A drone's arm folds at a hinge, and this hand-drawn sleeve locks it straight without play. Datum: arm axis, x outward from the hinge seam.

Two half rings, one fixed and one on the arm, form a cone 33.4 mm across at x 0, narrowing outward by 5° a side to x 15. The fixed half ends at x 11. Below, they leave a slot 3.4 mm wide from radius 14 outward, which must keep the sleeve from turning. The hinge pin is at x −15.

Beyond lies a 27 mm tube with a coil spring, 33.4 mm outside, that pushes the sleeve home with 18 N. It bears on a collar 33.8 mm across at x 41, whose narrower front end, at x 29.5, stops the sleeve when drawn back. A 3 × 3 mm magnet, on top at radius 19, faces a position sensor in the fixed side.

Side thrust and a braking motor try to fold the arm with up to 4.6 N m. Gloved hands, rain, −20 to 50 °C. 40,000 a year.

Play is the enemy here, so the bore is the same 5° cone as the half rings, and nothing else stops the sleeve. New, its mouth stands at x 2.5. Those 2.5 mm of reserve take up 0.44 mm on the diameter for moulding scatter, damp and wear.

The folding moment acts on the fixed half ring about 22 mm from the pin, so the sleeve holds about 210 N across the ring. In PA6-GF30 I give it 3.7 mm of wall at the mouth, 40.4 mm outside.

An inner flange from x 17.5 to 20 takes the spring and meets the collar after 9.5 mm. The mouth is then at x 12, 1 mm clear of the fixed half. Behind the flange a 34.2 mm chamber passes over spring and collar.

It is moulded along its axis. A 3 mm key runs in the slot. The thumb pad on top holds the magnet and is cored out beside it. Two small pointers mark the mouth.

CAD program (FreeCAD, mm):

```python
"""Lock sleeve. Along z, from the seam, with its top toward -x. Its cone touches both half rings, and nothing else stops it."""

import math
import FreeCAD as App
import Part
from FreeCAD import Vector

ARM_D = 27
ARM_START = 15
BARREL_D = 33.4
LOCK_CONE = 5
LOCK_RESERVE = 2.5
SLEEVE_D = 40
SLEEVE_L = 42.5
SLEEVE_FLANGE = 2.5
SLEEVE_CREASE = 50
SPRING_D = 33.4
MAGNET_R, MAGNET_D, KEY_W, KEY_R = 19.1, 3, 3, 14.1  # the sleeve's key runs between the half rings
SPRING_X = ARM_START + LOCK_RESERVE + SLEEVE_FLANGE


def tan(degrees):
    return math.tan(math.radians(degrees))


def box_plan(x0, x1, y0, y1, r=0):
    return [(x0, y0, r), (x1, y0, r), (x1, y1, r), (x0, y1, r)]


def centred(w, h, r=0, at=(0, 0)):
    return box_plan(at[0] - w / 2, at[0] + w / 2, at[1] - h / 2, at[1] + h / 2, r)


def corners(points):
    """Each corner with its radius and the ways into and out of it."""
    spots = [Vector(p[0], p[1], 0) for p in points]
    return [(b, p[2] if len(p) > 2 else 0, (b - a).normalize(), (c - b).normalize())
            for a, b, c, p in zip(spots[-1:] + spots[:-1], spots, spots[1:] + spots[:1], points)]


def inset(points, by):
    out = []
    for at, r, a, b in corners(points):
        to = at + Vector(-a.y - b.y, a.x + b.x, 0) * (by / (1 + a.dot(b)))
        out.append((to.x, to.y, r and max(r - by * math.copysign(1, a.cross(b).z), 0.3)))
    return out


def ring(points, z=0):
    edges, ends, up = [], [], Vector(0, 0, z)
    for at, r, a, b in corners(points):
        half = math.acos(max(-1, min(1, a.dot(b)))) / 2
        ends.append((up + at - a * (r * math.tan(half)),
                     r and up + at + (b - a).normalize() * (r / math.cos(half) - r),
                     up + at + b * (r * math.tan(half))))
    for (start, middle, end), following in zip(ends, ends[1:] + ends[:1]):
        if middle:
            edges.append(Part.Arc(start, middle, end).toShape())
        edges.append(Part.LineSegment(end, following[0]).toShape())
    return Part.Wire(edges)


def stack(*levels):
    """A solid ruled through (outline, z) levels."""
    return Part.makeLoft([ring(points, z) for points, z in levels], True, True)


def prism(points, z0, z1, draft):
    """The outline at z0, narrowing by the draft toward z1."""
    return stack((points, z0), (inset(points, abs(z1 - z0) * tan(draft)), z1))


def peg(d, z0, z1, draft=0, at=(0, 0)):
    """A round boss or hole of diameter d at z0, narrowing by the draft toward z1."""
    foot, h = Vector(at[0], at[1], min(z0, z1)), abs(z1 - z0)
    if not draft:
        return Part.makeCylinder(d / 2, h, foot)
    tip = d / 2 - h * tan(draft)
    low, high = (d / 2, tip) if z0 < z1 else (tip, d / 2)
    return Part.makeCone(low, high, h, foot)


def turn(shape, angle):
    return shape.rotated(Vector(0, 0, 0), Vector(0, 0, 1), angle)


def turned(profile):
    """A solid of revolution about z from (radius, z) corners."""
    face = Part.Face(ring(profile)).rotated(Vector(0, 0, 0), Vector(1, 0, 0), 90)
    return face.revolve(Vector(0, 0, 0), Vector(0, 0, 1), 360)


def sleeve_cores():
    """The magnet's seat, and the pockets that core the thumb pad out."""
    pockets = [turn(prism(centred(2.2, w, 0.9, (0.3 - MAGNET_R, 0)), 0, ARM_START + 2, 0.6), a)
               for a, w in ((0, 2.2), (19, 6), (-19, 6))]
    return [peg(MAGNET_D + 0.1, 0, LOCK_RESERVE + MAGNET_D, 0, (-MAGNET_R, 0)), *pockets]


def bore(z, more=0):
    return (BARREL_D / 2 - z * tan(LOCK_CONE) + more, z)


r, chamber, mouth, flange = SLEEVE_D / 2, SPRING_D / 2 + 0.4, LOCK_RESERVE, ARM_START + LOCK_RESERVE
sleeve = turned([bore(mouth, 0.6), (r + 0.2, mouth), (r - 0.2, SLEEVE_L - 6, 20), (chamber + 1.3, SLEEVE_L),
                 (chamber + 0.25, SLEEVE_L), (chamber, SPRING_X), (ARM_D / 2 + 0.3, SPRING_X),
                 (ARM_D / 2 + 0.3, flange), bore(flange), bore(mouth + 0.6)])
for s in (1, -1):  # a shallow crease on each side of the thumb pad
    sleeve = sleeve.cut(turn(peg(4, SLEEVE_L, mouth + 4, 0.6, (r + 1.1, 0)), 180 + s * SLEEVE_CREASE))
pad = stack((box_plan(-r - 2, -r / 2, -12, 12), mouth),
            (box_plan(-r - 1.6, -r / 2, -11.6, 11.6), SLEEVE_L - 10),
            (box_plan(-r + 0.6, -r / 2, -9, 9), SLEEVE_L - 6))
pad = pad.common(peg(SLEEVE_D + 3.6, 0, SLEEVE_L, 0.8)).cut(peg(SLEEVE_D - 3, 0, SLEEVE_L))  # thumb pad
sleeve = sleeve.fuse(pad)
for s in (1, -1):  # pointers
    sleeve = sleeve.fuse(turn(prism(centred(3.6, 3, 1, (r + 0.2, 0)), mouth, mouth + 3.5, 3), 180 + s * 76))
sleeve = sleeve.fuse(prism(box_plan(KEY_R, chamber, -KEY_W / 2, KEY_W / 2), flange + 0.5, mouth + 0.6, 0.6))  # key
sleeve = sleeve.removeSplitter()
for core in sleeve_cores():
    sleeve = sleeve.cut(core)

result = sleeve.removeSplitter()
Part.show(result)
```
